This is the shoe on which a trailer jack stands. It hangs on the leg by one bolt and comes off when the owner fits a castor. Datum: the bolt's axis.
- Leg: a round tube, 50.8 mm in diameter, ending 23 mm below the axis.
- Bolt: M10, level, through 10.5 mm holes in the leg's middle.
- Outer tube: 57.15 mm in diameter, round the leg. With the leg wound in, it ends 14 mm above the axis, and the shoe must stay clear of it.
- Load: 13.3 kN, from the ground to the bolt.
- It must tilt at least 15° each way about the bolt, to lie flat on sloping ground.
- It mustn't hold water.
- Presses bend sheet to an inside radius of at least 0.8 thicknesses.
- We need 100,000 a year.

One drawn pan can be sole, stiffening lip and bolt lugs at once. It is 3.5 mm S355MC, a cold-forming grade, with a 3.5 mm inside radius at the floor and 14 mm corners, so that it draws without tearing.

The pan is 58.5 mm wide, which leaves 0.35 mm each side of the leg, and 110 mm long. Its floor lies 29.5 mm below the bolt, 6.5 mm clear of the leg's end, and meets it at 17° of tilt, or about 15.6° once the load takes up the play in the bolt's holes.

The sides rise into two ears round the 10.5 mm holes. Bearing pressure there is 13,300 / (2 × 3.5 × 10) = 190 MPa. The ears end 11.6 mm above the bolt's axis, 2.4 mm short of the outer tube, or 1.9 mm once the load takes up the play, and tilting brings them no nearer. Elsewhere the lip is only 10 mm high, which keeps the draw shallow at the corners. The holes are pierced last, in line. A 10 mm drain at each end lets water out.

The part in OpenSCAD (millimetres):

```openscad
// Foot. The origin is under the middle of the sole, with z up; the bolt's axis runs along x at z = 33.

$fn = 96;

FOOT_L = 110;
FOOT_W = 58.5;
FOOT_T = 3.5;
FOOT_BEND = 3.5;
FOOT_CORNER = 14;
LIP_H = 10;
EAR_R = 11;
EAR_FOOT = 42;
FOOT_BOLT_Z = 33;
FOOT_HOLE = 10.5;
DRAIN_D = 10;
DRAIN_Y = 39; // one at each end

EPS = 0.01;

height = FOOT_BOLT_Z + 2 * EAR_R;
peak = [0, FOOT_BOLT_Z + EAR_R * sqrt(2)];
slopes = [[EAR_FOOT, LIP_H], [-EAR_FOOT, LIP_H]];

// The foot's pan as a solid, inset from the outer skin.
module foot_form(inset, height) {
    corner = FOOT_CORNER - inset;
    bend = FOOT_BEND + FOOT_T - inset;

    hull()
        for (x = [-1, 1], y = [-1, 1])
            translate([x * (FOOT_W / 2 - FOOT_CORNER), y * (FOOT_L / 2 - FOOT_CORNER), inset])
                rotate_extrude()
                    hull() {
                        translate([corner - bend, bend])
                            circle(r = bend);
                        translate([0, bend])
                            square([corner, height - inset - bend]);
                    }
}

// The outline runs well past the pan's ends and sole, so that only the ears' corners are rounded there.
module side_outline() {
    offset(r = -EAR_R) offset(delta = EAR_R)
        offset(r = EAR_R) offset(delta = -EAR_R)
            polygon([
                [-FOOT_L, -FOOT_L], [FOOT_L, -FOOT_L], [FOOT_L, LIP_H],
                slopes[0], peak, slopes[1], [-FOOT_L, LIP_H]
            ]);
}

module side() {
    rotate([90, 0, 90])
        linear_extrude(height = 2 * FOOT_W, center = true)
            difference() {
                side_outline();
                translate([0, FOOT_BOLT_Z])
                    circle(d = FOOT_HOLE);
            }
}

module foot() {
    difference() {
        intersection() {
            difference() {
                foot_form(0, height);
                foot_form(FOOT_T, height + EPS);
            }
            side();
        }
        for (y = [DRAIN_Y, -DRAIN_Y])
            translate([0, y, -EPS])
                cylinder(d = DRAIN_D, h = FOOT_T + 2 * EPS);
    }
}

foot();
```
